- Stiffens a robot's frame where a soil tool hangs at the rear. A caught tine pushes the upper rear rail forward; two of these parts lead that force down to the lower frame.
- Load on each: 0.86 kN forward, at 679 height.
- Datum: y forward from the frame's middle, heights from the ground. All rails are 25 mm square steel tube, running across:
  - upper rear rail: y -157.5, height 679
  - lower rear rail: y -157.5, height 446
  - main rails: y ±72, height 446
- The part stands upright, its inner face 124 from the frame's centre line, with room out to 130.
- A 34 mm shaft crosses at y 0, height 505, and needs 3 mm of clearance.
- Inside the covers, damp.
- 20 a year.

The force acts in one upright plane, so a flat plate on edge does the job: 4 mm S235, laser-cut, with no folds, welded to the rails.

Its rear edge stands against both rear rails. From 12 mm wide at the top it widens downward as the bending moment grows. A slot of 25.4 mm drops over the rear main rail, and a step sits on the front one, so the plate locates itself for welding.

The shaft sets the waist. Its underside is at 488, so the plate's edge stays at 484 there, which leaves 50.5 mm of depth. The moment at rail level is 0.86 kN × 233 mm = 200 N m, held by the main rails 144 mm apart with 1.4 kN each. At the waist's rear end that makes 135 N m, or about 80 MPa, a third of yield, without counting help from the lower rear rail.

The model, in build123d:

```python
"""Tool brace."""

from functools import cache
from build123d import *

PIVOT_Z = 505
BODY_L = 560
RECESS_DEPTH = 95
SKIN = 1.5
TRAY_Z = 320
LID_Z = 700
TUBE = 25
RAIL_Y = 72
BED_T = 10
BRACE_T = 4
BRACE_TIP = 12
BRACE_WAIST_Z = 484
BRACE_KNEE = (-40, 494)
TOOL_PLATE_T = 12
PLUG_T = 3
RIVNUT_HEAD = 1.5
BLOCK_H = 36.5
END_Y = BODY_L / 2 - RECESS_DEPTH - SKIN - TOOL_PLATE_T - RIVNUT_HEAD - TUBE / 2  # from the frame's middle to the axis of the rear rails
BED_Z = PIVOT_Z - BLOCK_H
RAIL_TOP = BED_Z - BED_T
UPRIGHT_Z = TRAY_Z + SKIN + PLUG_T
UPRIGHT_L = LID_Z - SKIN - PLUG_T - UPRIGHT_Z
TOP_RAIL_Z = UPRIGHT_Z + UPRIGHT_L - TUBE / 2 - 4


def plate(outline, thickness, plane=Plane.XY, corner=0):
    with BuildSketch(plane) as blank:
        Polygon(*outline, align=None)
        if corner:
            fillet(blank.vertices(), corner)
    extrude(blank.sketch, amount=thickness, dir=plane.z_dir)


@cache
def make_tool_brace():
    """X forward, Y up from the ground. Leads the tool's moment from the upper rear rail down to the two main rails."""
    rear, low, top = TUBE / 2 - END_Y, RAIL_TOP - TUBE, TOP_RAIL_Z + TUBE / 2 - 3
    near, far = RAIL_Y - TUBE / 2 - 0.2, RAIL_Y + TUBE / 2 + 0.2
    with BuildPart() as brace:
        plate([(rear, low), (-far, low), (-far, RAIL_TOP), (-near, RAIL_TOP), (-near, low), (near, low), (near, RAIL_TOP), (far - 5, RAIL_TOP),
               (far - 5, RAIL_TOP + 8), (TUBE, BRACE_WAIST_Z), (-TUBE, BRACE_WAIST_Z), BRACE_KNEE, (rear + BRACE_TIP, top), (rear, top)], BRACE_T)
    return brace.part


result = make_tool_brace()
```
